The cap keeps a ball bearing in the nose of a drive housing, next to a pinion. All sizes are from the shaft's axis and the nose's end face.

The nose is 110 mm in diameter, with four M6 threads 14 mm deep on a 96 mm circle. The bearing's outer ring, 80 mm in diameter, is flush with the end face. A pinion hub of 55 mm turns through the cap. On one of the drives, teeth of 88 mm over their tips begin 10 mm from the face, and cap and screw heads must stay clear of them. The assembled nose is put through a 113 mm hole. When the shaft stands upright, the cap carries about 80 N. Metal dust settles on it. Eighty are needed a year.

There is hardly any load, so room decides. The teeth start 10 mm from the face and overlap the screw circle, since the heads begin at a radius of about 43 mm and the teeth end at 44. A cap 5 mm thick with low button heads of 3.3 mm comes to 8.3 mm and leaves 1.7.

The outside is 110 mm, like the nose, so it follows the nose through the 113 mm hole. The bore is 70 mm. It overlaps the bearing's outer ring by 5 mm all round, and passes the 55 mm hub with 7.5 mm to spare. Four 6.6 mm holes match the threads.

Nothing here needs a turned fit, because the housing centres the bearing. So the cap is a laser-cut disc of S235, zinc-plated against rust where paint would spoil the flat contact.

The model, in CadQuery:

```python
"""Bearing cap."""

import cadquery as cq

CLEAR = {6: 6.6, 8: 9, 10: 11, 12: 13.5, 16: 17.5, 20: 22}
HOUSING_WAIST = 110
BEARING_CAP = 5
CAP_CIRCLE = 96
CAP_BORE = 70


result = (
    cq.Workplane("XY")
    .circle(HOUSING_WAIST / 2)
    .circle(CAP_BORE / 2)
    .extrude(BEARING_CAP)
    .faces(">Z")
    .workplane(origin=(0, 0, BEARING_CAP))
    .polarArray(CAP_CIRCLE / 2, 45, 360, 4)
    .hole(CLEAR[6])
)
```
